The carriage of a robot's horizontal axis needs a base that joins guides, drive and vertical axis. Datum: middle of the faces of four size 15 guide blocks, x outward, y along the rails, z up. The blocks sit at y ±32, z ±75, each with four M4 threads, 6 mm deep, on a 26 mm square. In front, the vertical axis's plate lies flat, with M6 at (y, z) −38, −20; −38, 41; 0, −75; 0, 75, and 6 mm dowels at y 0, z ±40. The drive's plate rests on top at z 121, with M6 at y −36, 6, 47 and dowels at y −20 and 32, all at x 10. A rubber buffer with an M6 stud points to +y at x 10, z 0; an M8 transport screw passes at y 45, z −15. Starting the lowered arm, the drive's push included, puts about 100 N m on it in the y-z plane. 300 a year.

Everything meets here at right angles, so a thick milled plate is simpler than a bracket built up from pieces. I choose 20 mm of 6061: the M6 threads and dowels in the top edge then have 7 mm of metal on each side.

The plate measures 118 × 218 mm. It covers the steel bodies of all four blocks and ends exactly at z 121, where the drive rests. The 100 N m act on blocks 64 mm apart, so each pair takes about 1.6 kN, or 0.8 kN a block.

The front has to stay flat for the next plate. The sixteen M4 heads are therefore sunk 4.5 mm, and a 20 mm screw then enters the block by 4.5 mm of its 6. The front M6 threads go right through. Two dowels on each joint face take the shear and let both axes go back square after a repair. The holes in the edges are made in a jig.

CAD program (build123d, mm):

```python
"""Slide plate."""

from typing import NamedTuple
from build123d import *

RIGHT, LEFT, BACK, FRONT, UP, DOWN = (1, 0, 0), (-1, 0, 0), (0, 1, 0), (0, -1, 0), (0, 0, 1), (0, 0, -1)
PITCH = {3: 0.5, 4: 0.7, 5: 0.8, 6: 1, 8: 1.25, 10: 1.5}
CLEARANCE = {3: 3.4, 4: 4.5, 5: 5.5, 6: 6.6, 8: 9, 10: 11, 12: 13.5}
COUNTERBORE = {4: 8, 5: 10, 6: 11}
DOWEL_D = 6
LEAD_IN = 0.4
DRILL_POINT = 0.3  # height of a 118 degree point, in diameters


class Bore(NamedTuple):
    """A hole from its mouth: drilled d x depth, then tapped, reamed, counterbored or countersunk."""

    at: tuple
    along: tuple
    d: float
    depth: float
    through: bool = True
    tap: float = 0
    pitch: float = 0
    ream: float = 0
    finished: float = 0
    seat_d: float = 0
    seat: float = 0
    sink: float = 0


def clear(m, at, along, depth, seat=0, sunk=False):
    return Bore(at, along, CLEARANCE[m], depth, seat_d=COUNTERBORE[m] if seat else 0, seat=seat, sink=2.24 * m if sunk else 0)


def tapped(m, at, along, depth, through=False, pitch=None):
    pitch = pitch or PITCH[m]
    return Bore(at, along, round(m - pitch, 1), depth if through else depth + 3 * pitch, through, tap=m, pitch=pitch, finished=depth)


def reamed(d, at, along, depth, through=False):
    return Bore(at, along, d - 0.3, depth if through else depth + 0.55, through, ream=d, finished=depth, sink=d + 2 * LEAD_IN)


def grid(us, vs):
    return [(u, v) for u in us for v in vs]


def both(size):
    return (-size, size)


class Guide(NamedTuple):
    w: float
    h: float
    screw: int
    hole: float
    seat_d: float
    seat: float
    block_w: float
    height: float
    body: float
    length: float
    across: float
    along: float
    thread: float


GUIDE_15 = Guide(15, 15, 4, 4.5, 7.5, 5.3, 34, 28, 39.4, 61.4, 26, 26, 6)  # ISO 12090 size 15


def block_holes(guide):
    return grid(both(guide.along / 2), both(guide.across / 2))


IDLER_W = 26
PIN_COLLAR = 3
DRIVE_FACE = IDLER_W / 2 + PIN_COLLAR  # from a belt's middle to the face that carries its wheels
X_LOCK_AT = (45, -15)
X_RAIL_Z = 75
X_BELT_Z = 105
SLIDE_T, SLIDE_HALF, SLIDE_BACK, SLIDE_BOTTOM, X_BLOCK_Y = 20, 57, 61, -97, 32
SLIDE_TOP = X_BELT_Z + DRIVE_FACE
MOTOR_PLATE_T = 16
MOTOR_PLATE_TOP = SLIDE_TOP + MOTOR_PLATE_T
Y_BOLTS_AT, Y_DOWELS_AT = [(-38, -20), (-38, 41), (0, -75), (0, 75)], [(0, -40), (0, 40)]
SLIDE_BLOCK_HOLES = [clear(4, (SLIDE_T, y + u, z + v), LEFT, SLIDE_T, seat=4.5) for y, z in grid(both(X_BLOCK_Y), both(X_RAIL_Z)) for u, v in block_holes(GUIDE_15)]
SLIDE_DOWELS = [reamed(DOWEL_D, (SLIDE_T, y, z), LEFT, 10) for y, z in Y_DOWELS_AT]
SLIDE_DOWELS += [reamed(DOWEL_D, (SLIDE_T / 2, y, SLIDE_TOP), DOWN, 10) for y in (-20, 32)]
SLIDE_BUFFER = [tapped(6, (SLIDE_T / 2, SLIDE_BACK, 0), FRONT, 10)]
MOTOR_PLATE_BOLTS = [clear(6, (SLIDE_T / 2, y, MOTOR_PLATE_TOP), DOWN, MOTOR_PLATE_T, seat=6.5) for y in (-36, 6, 47)]
SLIDE_HOLES = [*SLIDE_BLOCK_HOLES, *SLIDE_DOWELS, *SLIDE_BUFFER, *[tapped(6, (SLIDE_T, y, z), LEFT, SLIDE_T, True) for y, z in Y_BOLTS_AT]]
X_LOCK = tapped(8, (SLIDE_T, *X_LOCK_AT), LEFT, SLIDE_T, True)
SLIDE_HOLES += [*[tapped(6, (*h.at[:2], SLIDE_TOP), DOWN, 13) for h in MOTOR_PLATE_BOLTS], X_LOCK]
CUT = Mode.SUBTRACT


def outline(*corners):
    """A polygon; a third number rounds that corner."""
    with BuildSketch(mode=Mode.PRIVATE) as sketch:
        with BuildLine():
            Polyline(*[c[:2] for c in corners], close=True)
        make_face()
        for x, y, r in (c for c in corners if len(c) > 2 and c[2]):
            fillet(sketch.vertices().sort_by_distance((x, y, 0))[0], r)
    return sketch.sketch


def prism(sketch, axis, start, end, mode=Mode.ADD):
    """Extrudes a sketch along x (drawn in y, z), y (drawn in x, z) or z."""
    plane, way = {"x": (Plane.YZ.offset(start), RIGHT), "y": (Plane.XZ.offset(-start), BACK), "z": (Plane.XY.offset(start), UP)}[axis]
    extrude(plane * sketch, end - start, dir=way, mode=mode)


def drill(holes):
    tools = []
    for h in holes:
        past = 0.5 * h.through
        steps = [(h.d / 2, h.depth + past), (0, h.depth + (past or DRILL_POINT * h.d))]
        size = h.tap or h.ream
        if size:
            steps = [(size / 2, h.depth + past), steps[1]] if h.through else [(size / 2, h.finished), (h.d / 2, h.finished), *steps]
        r = steps[0][0]
        if h.seat:
            mouth = [(h.seat_d / 2, -0.5), (h.seat_d / 2, h.seat), (r, h.seat)]
        elif h.sink:
            mouth = [(h.sink / 2, -0.5), (h.sink / 2, 0), (r, h.sink / 2 - r)]
        else:
            mouth = [(r, -0.5)]
        section = Face(Wire.make_polygon([(u, 0, w) for u, w in [(0, -0.5), *mouth, *steps]]))
        tools.append(Plane(h.at, z_dir=h.along) * Solid.revolve(section, 360, Axis.Z))
    add(tools, mode=CUT)


with BuildPart() as plate:
    prism(outline((-SLIDE_HALF, SLIDE_BOTTOM, 3), (SLIDE_BACK, SLIDE_BOTTOM, 3), (SLIDE_BACK, SLIDE_TOP), (-SLIDE_HALF, SLIDE_TOP)), "x", 0, SLIDE_T)
    drill(SLIDE_HOLES)

result = plate.part
```
